The jib of an outdoor sampling arm stands on a welded hub. This part joins the hub's lower disc to its upper flange. Heights are from the disc's top face, radii from the slewing axis.

- Disc: 194 mm across. Flange underside: at 87 mm, parallel to the disc.
- A 95 mm spindle passes through the middle and is welded to both plates.
- Eight M12 nuts under the flange, on a 236 mm circle, must take a spanner.
- A fixed guard ends at radius 99 mm, between heights 48 and 51 mm; the hub turns inside it.
- Loads: 5.3 kN·m bending, 1.2 kN·m torque and 3.6 kN weight.
- Both plates are faced after welding.
- Yearly need: 120.

Bending decides this piece, and a large thin tube carries it best. I saw 190 × 8 mm S235 tube to 87 mm, the distance between the plates. Its ends need no facing, because the plates are faced after welding, but the lower end needs a weld bevel.

With no help from the spindle, the tube's section modulus of 200,000 mm³ gives 5,300,000 / 200,000 = 26.5 MPa in bending. The torque adds 3 MPa of shear. Strength would allow a thinner wall, but 8 mm leaves enough for a weld bevel and keeps the hub stiff.

The disc stands out only (194 − 190) / 2 = 2 mm round the tube, which holds a fillet of 1.4 mm throat, less than half the usual least of 3 mm. So the outside of the tube's lower end has a bevel of 6 mm at 45 degrees all round, to be filled with weld. That gives a throat of 6 mm. This ring of weld has a section modulus of 155,000 mm³ and carries the bending at 5,300,000 / 155,000 = 34 MPa.

The diameter is close to the most that fits: the wall passes the guard with 4 mm to spare. It also stays about 13 mm inside the corners of the flange nuts, which leaves room for the weld and a spanner. The tube is painted with its weldment.

CAD program (FreeCAD, mm):

```python
"""Hub sleeve."""

import FreeCAD as App
import Part
from FreeCAD import Vector

FLANGE_T = 15
SKIM = 1  # faced off a plate after welding
FACED_T = FLANGE_T - SKIM
GEAR_Z = 3255
GEAR_W = 35
GEAR_TOP = GEAR_Z + GEAR_W
HUB_TOP, PIPE_D, HEAD_WALL = 3405, 190, 8
WELD_BEVEL = 6  # the disc's edge is too narrow for a fillet alone


def round_tube(diameter, wall, length):
    outside = Part.makeCylinder(diameter / 2, length)
    bore = Part.makeCylinder(diameter / 2 - wall, length)
    return outside.cut(bore)


length = HUB_TOP - GEAR_TOP - 2 * FACED_T

length_of_stock = round_tube(PIPE_D, HEAD_WALL, length)
lower_end = [e for e in length_of_stock.Edges if abs(e.CenterOfMass.z) < 0.001]
outside_edge = max(lower_end, key=lambda e: e.Length)
length_of_stock = length_of_stock.makeChamfer(WELD_BEVEL, [outside_edge])  # outside of the lower end

result = length_of_stock
Part.show(result)
```
